A drone's camera ball tilts between the two arms of a yoke, with a motor on one side; this part is the fixed axle on the other. It sits in a reamed 10 mm bore, 3.5 mm long, which opens outward into a recess 12.6 mm across and 2 mm deep. A cap takes the outer 0.8 mm of that depth. The ball's bearing, 4 × 9 × 4 mm, starts 1.5 mm inside the yoke's inner face, and the axle may touch only its inner ring, which ends at 5.6 mm diameter. The ball is already in place when the axle goes in from outside. It carries about 11 N in a hard landing and must never work loose. 100 a year.

Assembly decides this shape. With the ball already in the yoke, nobody can reach in to fit the bearing, so it is pressed onto the axle first and both go in through the 10 mm bore, which the 9 mm bearing passes.

From outside inward, the axle has a head 12 mm across and 1 mm thick, which stops it in the recess and stays 0.2 mm clear of the cap. Next comes the seat, 3.5 mm long and turned to 10.03 mm, so that it presses tightly into the bore and cannot turn. A 5.4 mm shoulder bridges the 1.5 mm to the bearing and touches only the inner ring. The journal is 4.004 mm in diameter for a light press fit and 4.5 mm long, with a 0.4 mm chamfer.

Seat, shoulder and journal must run true to each other, so they are turned in one chucking. Stainless 303 cuts cleanly and doesn't rust beside the bearing.

The part in FreeCAD (millimetres):

```python
"""Tilt axle."""

import FreeCAD as App
import Part
from FreeCAD import Vector

BALL_FLAT = 32.5
YOKE_IN = 33.5
YOKE_T = 5.5
CAP_SEAT = 0.8
IDLER_BORE = 4
IDLER_W = 4
IDLER_PRESS = 0.004
IDLER_X = BALL_FLAT - 0.5
AXLE_SHOULDER, AXLE_SEAT, AXLE_PRESS, AXLE_HEAD_D, AXLE_HEAD_T = 5.4, 10, 0.03, 12, 1  # the yoke's bore passes the bearing, which is already on its axle
AXLE_SINK = CAP_SEAT + AXLE_HEAD_T + 0.2


def tilt_axle_profile():
    """z from the face under the head, toward the ball."""
    seat = YOKE_T - AXLE_SINK
    shoulder = seat + YOKE_IN - IDLER_X
    r, j, end = (AXLE_SEAT + AXLE_PRESS) / 2, (IDLER_BORE + IDLER_PRESS) / 2, shoulder + IDLER_W + 0.5
    return [(0, -AXLE_HEAD_T), (AXLE_HEAD_D / 2, -AXLE_HEAD_T), (AXLE_HEAD_D / 2, 0), (r, 0), (r, seat - 0.4), (r - 0.4, seat), (AXLE_SHOULDER / 2, seat),
            (AXLE_SHOULDER / 2, shoulder), (j, shoulder), (j, end - 0.4), (j - 0.4, end), (0, end)]


profile = [Vector(x, 0, z) for x, z in tilt_axle_profile()]

face = Part.Face(Part.makePolygon(profile + profile[:1]))
result = face.revolve(Vector(0, 0, 0), Vector(0, 0, 1), 360)
Part.show(result)
```
